This panel links the hood's waist to its flat top. Datum: x from the middle, y rearward from the steering axes, z from the ground; the sides are mirrored.

Its lower edge follows a crease through (342, −603, 1,188), (505, −420, 1,214) and (550, −243, 1,250). It leans back to the top plate, which it meets with its corners at (312, −553, 1,287) and (485, −353, 1,322). The top plate's underside rises from z 1,287 at y −553 to z 1,345 at y −218.

A marker lamp, 136 by 36 mm, sits on each front corner face, centred at (410, −483, 1,253) and parallel to the crease. It has two M4 screws 116 mm apart and a 4 mm lead from its middle. The hood is taken off by hand for service and stands outdoors all year. Thirty a year.

There is no load here beyond handling, so low weight decides: 2 mm aluminium 5052, the same sheet as a welded hood needs all round. The panel is cut by laser and bent into five flat faces, one in front and two on each side.

The bends are tight, with a radius of 6 mm. This keeps the faces flat almost to their edges. The marker lamps don't depend on it: each is 136 mm long on a corner face of about 255 mm, and ends some 50 mm short of the bends. The lean also helps: panel and waist meet at an angle along the crease, which makes a stiff rib round the nose without an extra part.

Each lamp gets two 4.5 mm holes for its screws, with nuts behind, because 2 mm of aluminium won't hold a thread. An 8 mm hole between them passes the lead, and the lamp's base covers it. The long edges are welded to waist and top.

The part in build123d (millimetres):

```python
"""Hood brow."""

import functools
import math
from build123d import *

COVER = 2
CLEAR = {3: 3.4, 4: 4.5, 5: 5.5, 6: 6.6, 8: 9, 10: 11, 12: 13.5, 18: 19}      # ISO 273 clearance holes
MARKER_SCREWS = 116
BELLY = 745
DECK_Z = 1350
CREASE = [(342, -603, 1188), (505, -420, 1214), (550, -243, 1250)]      # the hood's waist, front to rear
HOOD_FOOT = [(368, -439, 850), (419, -378, 850)]
HOOD_BROW = [(312, -553, 1287), (470, -410, 1311)]      # these set the faces' lean; the second is on the rear side face's plane, but beyond the panel
HOOD_TOP_END = (-218, 1345)
HOOD_END = [(-332, HOOD_FOOT[0][2]), CREASE[2][1:]]
HOOD_MARKER = (410, -483, 1253)


def polar(r, degrees, about=(0, 0)):
    return (about[0] + r * math.cos(math.radians(degrees)), about[1] + r * math.sin(math.radians(degrees)))


def heading(a, b):
    return math.degrees(math.atan2(b[1] - a[1], b[0] - a[0]))


def turns(points, closed):
    """Each corner with the ways into it and out of it, its radius, and the angle by which the line turns left there."""
    spots = [Vector(p[0], p[1]) for p in points]
    for k, p in enumerate(spots):
        into, out = (p - spots[k - 1]).normalized(), (spots[(k + 1) % len(spots)] - p).normalized()
        if not closed and k in (0, len(spots) - 1):
            into = out = out if k == 0 else into
        yield p, into, out, (points[k][2:] or [0])[0], math.atan2(into.cross(out).Z, into.dot(out))


def path(points, closed=False):
    """Lines through the points (u, v) or (u, v, radius), rounded at the corners."""
    ends, edges = [], []
    for p, into, out, radius, angle in turns(points, closed):
        run = radius * math.tan(abs(angle) / 2)
        ends.append((p - into * run, p + out * run))
        if run > 1e-6:
            edges.append(Edge.make_tangent_arc(p - into * run, into, p + out * run))
    for a, b in zip(ends, ends[1:] + ends[:closed]):
        if (b[0] - a[1]).length > 1e-6:
            edges.append(Edge.make_line(a[1], b[0]))
    return Wire(edges)


def outline(points):
    face = Face(path(points, True))
    return face if face.normal_at().Z > 0 else -face


def prism(plane, face, half=4000):
    return Solid.extrude((plane.offset(-half) * face), plane.z_dir * 2 * half)


def sheet_on(faces, thick, way):
    """Sheet with square-cut edges on a surface; it lies on the side of the largest face that way points to."""
    shell = Shell(faces) if len(faces) > 1 else faces[0]
    main = shell.faces().filter_by(GeomType.PLANE).sort_by(SortBy.AREA)[-1]
    return Solid.thicken(shell, math.copysign(thick, main.normal_at().dot(way(main) if callable(way) else Vector(way))))


def drilled(plane, d, points, deep):
    """Holes through the part in hand, from that plane, deep to each side."""
    with Locations(*[plane.location * Pos(u, v) for u, v in points]):
        Cylinder(d / 2, 2 * deep, mode=Mode.SUBTRACT)


def plane_through(a, b, c):
    """The plane through three points of the hood, with its normal outward and its x level."""
    normal = (Vector(b) - Vector(a)).cross(Vector(c) - Vector(a)).normalized()
    normal *= math.copysign(1, normal.dot(Vector(a) - Vector(0, -250, 1100)))
    return Plane(a, Vector(0, 0, 1).cross(normal), normal)


def other_side(p):
    return (-p[0], *p[1:])


LOWER_PLANES = [plane_through(CREASE[0], other_side(CREASE[0]), HOOD_FOOT[0])] + [plane_through(*map(f, p)) for p in ((*CREASE[:2], HOOD_FOOT[0]), (*CREASE[1:], HOOD_FOOT[1])) for f in (tuple, other_side)]
UPPER_PLANES = [plane_through(CREASE[0], other_side(CREASE[0]), HOOD_BROW[0])] + [plane_through(*map(f, p)) for p in ((*CREASE[:2], HOOD_BROW[0]), (*CREASE[1:], HOOD_BROW[1])) for f in (tuple, other_side)]
HOOD_SLOPE = heading(HOOD_BROW[0][1:], HOOD_TOP_END)


def on_hood_top(y, x=0):
    """The plane of the hood top's underside, with its origin at x and y."""
    z = HOOD_BROW[0][2] + (y - HOOD_BROW[0][1]) * math.tan(math.radians(HOOD_SLOPE))
    return Plane((x, y, z), (1, 0, 0), (0, *polar(1, HOOD_SLOPE + 90)))


def on_plane(plane, point):
    """That plane with its origin moved under the point."""
    return Plane(Vector(point) - plane.z_dir * (Vector(point) - plane.origin).dot(plane.z_dir), plane.x_dir, plane.z_dir)


HOOD_MARKERS = [on_plane(UPPER_PLANES[1], HOOD_MARKER), on_plane(UPPER_PLANES[2], other_side(HOOD_MARKER))]
HOOD_MARKERS = [Plane(p.origin, Vector(f(CREASE[1])) - Vector(f(CREASE[0])), p.z_dir) for p, f in zip(HOOD_MARKERS, (tuple, other_side))]


def wedge(planes, z, radius):
    """What lies behind all the planes between two heights, rounded where they meet."""
    solid = Solid.make_box(2400, 1200, z[1] - z[0], Plane((-1200, -1300, z[0])))
    for plane in planes:
        solid = solid.split(plane, Keep.BOTTOM)
    on = lambda point: sum(abs((point - p.origin).dot(p.z_dir)) < 0.01 for p in planes)
    return solid.fillet(radius, [e for e in solid.edges() if on(e.center()) == 2])


@functools.cache
def lower_wedge(facets=5):
    return wedge(LOWER_PLANES[:facets], (BELLY - 10 if facets == 3 else HOOD_FOOT[0][2] - 10, DECK_Z + 20), 45)


@functools.cache
def upper_wedge():
    return wedge(UPPER_PLANES, (1150, DECK_Z + 20), 6)


def skin_of(solid):
    """The faces of a wedge that look outward and forward."""
    return [f for f in solid.faces() if max(abs(v) for v in f.normal_at()) < 0.9999]


def clipped(faces, *solids):
    for solid in solids:
        faces = [piece for face in faces if (common := face & solid) for piece in common.faces()]
    return faces


def hood_side(gap=0):
    """The hood as seen from the side."""
    foot = HOOD_FOOT[0][2]
    top = [(y, on_hood_top(y).origin.Z - gap) for y in (HOOD_TOP_END[0], -700)]
    return prism(Plane.YZ, outline([(-700, foot), *HOOD_END, *top]))


@functools.cache
def hood_faces():
    waist = upper_wedge().fuse(Solid.make_box(2400, 1200, 360, Plane((-1200, -1300, 800))))
    return clipped(skin_of(lower_wedge()), hood_side(), waist), clipped(skin_of(upper_wedge()), hood_side(), lower_wedge())


with BuildPart() as part:
    add(sheet_on(hood_faces()[1], COVER, (0, -1, 0)))
    for plane in HOOD_MARKERS:
        drilled(plane, CLEAR[4], [(u * MARKER_SCREWS / 2, 0) for u in (-1, 1)], 5)
        drilled(plane, 8, [(0, 0)], 5)

result = part.part
```
